- Takes the drive off a small DC motor at up to 14,900 rpm.
- Z = 0 at the motor's front face, on its shaft.
- Shaft: steel, 1.5 h6, ending at Z 3.8. A boss round it reaches Z 0.8. The shaft's tail can be backed during fitting.
- Driven wheel: brass, module 0.3, 47 teeth, 20°, shift -0.4, axis 8.4 away, teeth Z 2.5 to 3.5. The ratio is 47 to 9.
- Housing: a tunnel about 4.2 across, closed at Z 4.05 and open towards the wheel.
- Torque: 6.3 mN m with the motor stalled, in either direction.
- Light grease.
- 50,000 a year, one for each motor.

Nine teeth leave almost no room for a hub, so the pinion must hold on its bore alone. Brass is soft enough to be pressed on without splitting. At stall the teeth see only 6.3 / 1.35 = 4.7 N, so strength is not the issue.

The bore is 1.48 mm, reamed to H6, which is about 0.01 to 0.02 mm tight on the shaft. I estimate a grip of some 80 mN m at the loosest, over ten times the torque; a twist test should confirm it. The brass yields a little as it goes on.

A shift of +0.4 strengthens the tooth roots and leaves 0.35 mm of wall beneath them. The tips measure 3.54 mm, inside the tunnel.

The wheel needs only 1 mm of face. The pinion is 2.6 mm long because the press fit needs the length. It runs from Z 1.2, clear of the boss, to the shaft's end, 0.25 mm below the tunnel's roof.

The part in CadQuery (millimetres):

```python
"""Motor pinion, from its motor end at z = 0, which sits at the brief's Z 1.2."""

from math import acos, cos, pi, radians, sin, tan
import cadquery as cq

EDGE_BREAK = 0.15


class Gear:
    def __init__(self, module, teeth, shift, backlash=0):
        self.module = module
        self.teeth = teeth
        self.shift = shift
        self.backlash = backlash


PRESSURE_ANGLE = 20
MOTOR_PINION = Gear(0.3, 9, 0.4)


def tip_d(gear):
    return gear.module * (gear.teeth + 2 + 2 * gear.shift)


def root_d(gear):
    return gear.module * (gear.teeth - 2.5 + 2 * gear.shift)


MOTOR_PINION_FACE = 2.6
MOTOR_PINION_PRESS = 0.02
MOTOR_SHAFT_D = 1.5


def toothed(gear):
    """An involute gear's outline, with a tooth on +X."""
    angle = radians(PRESSURE_ANGLE)
    base, root, tip = gear.module * gear.teeth * cos(angle) / 2, root_d(gear) / 2, tip_d(gear) / 2

    def polar(r, a):
        return r * cos(a), r * sin(a)

    def flank(r, side, turn):
        roll = acos(min(base / r, 1))
        half = (pi / 2 + 2 * gear.shift * tan(angle) - gear.backlash / gear.module) / gear.teeth + tan(angle) - angle - tan(roll) + roll
        return polar(r, turn + side * half)

    radii = [base + (tip - base) * (k / 4) ** 1.5 for k in range(5)]
    pitch = 2 * pi / gear.teeth
    outline = cq.Workplane("XY").moveTo(*flank(root, -1, 0))
    for i in range(gear.teeth):
        turn = i * pitch
        outline = (
            outline.lineTo(*flank(base, -1, turn))
            .spline([flank(r, -1, turn) for r in radii[1:]], includeCurrent=True)
            .threePointArc(polar(tip, turn), flank(tip, 1, turn))
            .spline([flank(r, 1, turn) for r in radii[-2::-1]], includeCurrent=True)
            .lineTo(*flank(root, 1, turn))
            .threePointArc(polar(root, turn + pitch / 2), flank(root, -1, turn + pitch))
        )
    return outline.close()


# The shaft's seat, with a chamfered mouth at z = 0
result = (
    toothed(MOTOR_PINION)
    .extrude(MOTOR_PINION_FACE)
    .faces(">Z")
    .workplane(origin=(0, 0, 0))
    .hole(MOTOR_SHAFT_D - MOTOR_PINION_PRESS)
    .faces("<Z")
    .edges(cq.selectors.RadiusNthSelector(0))
    .chamfer(EDGE_BREAK / 2)
)
```
